Two belt motors in a robot's arm stand on sliding plates, one behind the other. A pair of these parts, at 41.5 mm to each side, holds both plates. x runs from the elbow axis, heights from the arm's deck.
- Deck: M4 threads, 10 deep, at x = 158, 238 and 317.
- Roll motor's plate: underside at height 35, M5 screws at x = 145.3 and 171.3. Its jack screw pushes forward at height 23, on a face at x = 134.3.
- Lift motor's plate: underside at 59, M5 at x = 260.9 and 302.9. Its jack screw pushes at height 47, on a face at x = 249.9.
- A cover pillar, M4, stands at x = 329, height 59.
- Sideways room at x = 335: from 34.3 mm (a running belt) to 48.1 mm (the arm's wall). The deck's corner starts to round at x = 338.
- Both plates must sit parallel to the deck. 1,000 a year.

Each belt runs true only if its motor stands square, so I let one block carry both plates. Both tops are milled in the same clamping, at 35 and 59 mm, and parallel to the foot. The step between them does a second job: its face at x = 249.9 is what the lift motor's jack screw pushes on. The roll motor's screw uses the rear end in the same way.

The room sets the width. At 11 mm the rail clears the belt by 1.7 mm and the wall by 1. It ends at x = 335, before the deck's corner begins to round.

Three M4 screws hold it down. Their heads sit in deep counterbores, 22 mm above the deck, so 30 mm screws do and the tops stay flat for the plates. The M5 threads are 14 mm deep, because the plates are loosened at every belt change. With a symmetrical width, the same piece serves left and right. Material: 6061 bar, anodised.

CAD program (CadQuery, mm):

```python
"""Motor rail. x runs from the elbow axis, y from the rail's own middle (41.5 mm to the side of that axis), z from the deck. The jack screws bear on its rear end and on its step."""

import math
import cadquery as cq


def belt_span(pitch, small, large, teeth):
    """Distance between the axes."""
    r1, r2 = (n * pitch / (2 * math.pi) for n in (small, large))
    span = teeth * pitch / 2
    for _ in range(30):
        slant = math.asin((r2 - r1) / span)
        span = (teeth * pitch - r1 * (math.pi - 2 * slant) - r2 * (math.pi + 2 * slant)) / (2 * math.cos(slant))
    return span


OUTER_REACH = 400
TAP_DRILL = {4: 3.3, 5: 4.2}
CLEAR = {4: 4.5}
COUNTERBORE = {4: 7.6}
THREAD_DEPTH = {4: 10, 5: 14}
CHIP_ROOM = 3  # drilled beyond a blind thread
BELT_PITCH = 5
LIFT_X = OUTER_REACH - belt_span(BELT_PITCH, 25, 40, 80)
ROLL_X = OUTER_REACH - belt_span(BELT_PITCH, 24, 48, 133)
PLATE_T = 4
TAB_GAP = 14
RAIL_T, RAIL_LOW, RAIL_HIGH, RAIL_FOOT, RAIL_FRONT = 11, 35, 59, 22, 335
RAIL_SCREWS = [(158, 0), (238, 0), (317, 0)]
LIFT_PLATE = dict(tab=50, pitch=42)
ROLL_PLATE = dict(tab=42, pitch=26)
RAIL_REAR, RAIL_STEP = (x - plate["tab"] + PLATE_T + TAB_GAP for x, plate in ((ROLL_X, ROLL_PLATE), (LIFT_X, LIFT_PLATE)))
PILLAR_X = 329


def tapped(body, m, top, at):
    """Blind threads, with the tap drill's hole beyond them."""
    depth = THREAD_DEPTH[m]
    return (
        body.copyWorkplane(cq.Workplane("XY", origin=(0, 0, top)))
        .pushPoints(at)
        .cboreHole(TAP_DRILL[m], m, depth, depth + CHIP_ROOM)
    )


def plate_screws(size, x):
    return [(x - size["pitch"] / 2, 0), (x + size["pitch"] / 2, 0)]


RAIL_TOPS = [(RAIL_LOW, plate_screws(ROLL_PLATE, ROLL_X)), (RAIL_HIGH, plate_screws(LIFT_PLATE, LIFT_X))]

rail = (
    cq.Workplane("XY", origin=(RAIL_REAR, 0, 0))
    .box(RAIL_FRONT - RAIL_REAR, RAIL_T, RAIL_HIGH, centered=(False, True, False))
    .edges("|Z")
    .fillet(1)
)
step = cq.Workplane("XY", origin=(0, 0, RAIL_LOW)).box(RAIL_STEP, RAIL_T, RAIL_HIGH, centered=(False, True, False))
rail = (
    rail.cut(step)
    .copyWorkplane(cq.Workplane("XY", origin=(0, 0, RAIL_HIGH)))
    .pushPoints(RAIL_SCREWS)
    .cboreHole(CLEAR[4], COUNTERBORE[4], RAIL_HIGH - RAIL_FOOT)
)
for top, places in RAIL_TOPS:
    rail = tapped(rail, 5, top, places)
rail = tapped(rail, 4, RAIL_HIGH, [(PILLAR_X, 0)])

result = rail
```
